This is the pivot end of a trailing arm that carries a pair of road wheels on a tracked robot.

- The arm is two 5 mm steel plates whose inner faces must stand 15 mm apart. The boss joins them for good. Their ends are rounded at 18 mm radius about the pivot, and the holes are cut to suit.
- It turns on a fixed Ø16 pin between two frame plates 46 mm apart.
- Two bought flanged bushes go in, one from each end: 18 mm outside, 12 mm long overall, with a 1 mm flange. Leave about 1 mm of total side play.
- In a 4 g landing the pivot carries about 1 kN. Skid turns add side load at the wheel.
- The arm swings about 35° in all, in mud and water.
- 480 a year.

Since it is welded to steel plates, the boss is S355 too, turned from bar.

Length follows from the frame: 43 mm plus two 1 mm flanges is 45, which leaves 1 mm of play in 46. Using the full width also sets the bushes as far apart as they can go, which steadies the arm in skid turns.

A collar, Ø30 and 15 mm long, sits in the middle. The plates slide on from both ends and stop against it, so it sets their spacing without a separate gauge. The ends are Ø26, which leaves 4 mm of wall round the 18 mm bore and 5 mm of plate round the boss.

Welding pulls the bore out of true, so the bush seat is reamed afterwards, in the finished arm. The 18 mm drawn is the size after reaming: the bore is first turned to 17.5 mm, so that the reamer has metal to cut. Half-millimetre chamfers lead plates and bushes in. The load is light: 1,000 / (2 × 12 × 16) = 2.6 MPa on the bushes.

The part in CadQuery (millimetres):

```python
"""Arm boss."""

import cadquery as cq

EDGE = 0.5  # lead-in on bores and ends
ARM_GAP = 15
ARM_BOSS_D = 26
ARM_BOSS_L = 43
ARM_COLLAR = 2
BUSH = (18, 12, 24, 1)  # outside, length, flange, flange thickness

half = ARM_BOSS_L / 2
boss = (
    cq.Workplane("XY")
    .circle(ARM_BOSS_D / 2)
    .extrude(half, both=True)
    .circle(ARM_BOSS_D / 2 + ARM_COLLAR)
    .extrude(ARM_GAP / 2, both=True)
    .faces(">Z")
    .workplane()
    .hole(BUSH[0])
    .faces("<Z or >Z")
    .edges()
    .chamfer(EDGE)
)

result = boss
```
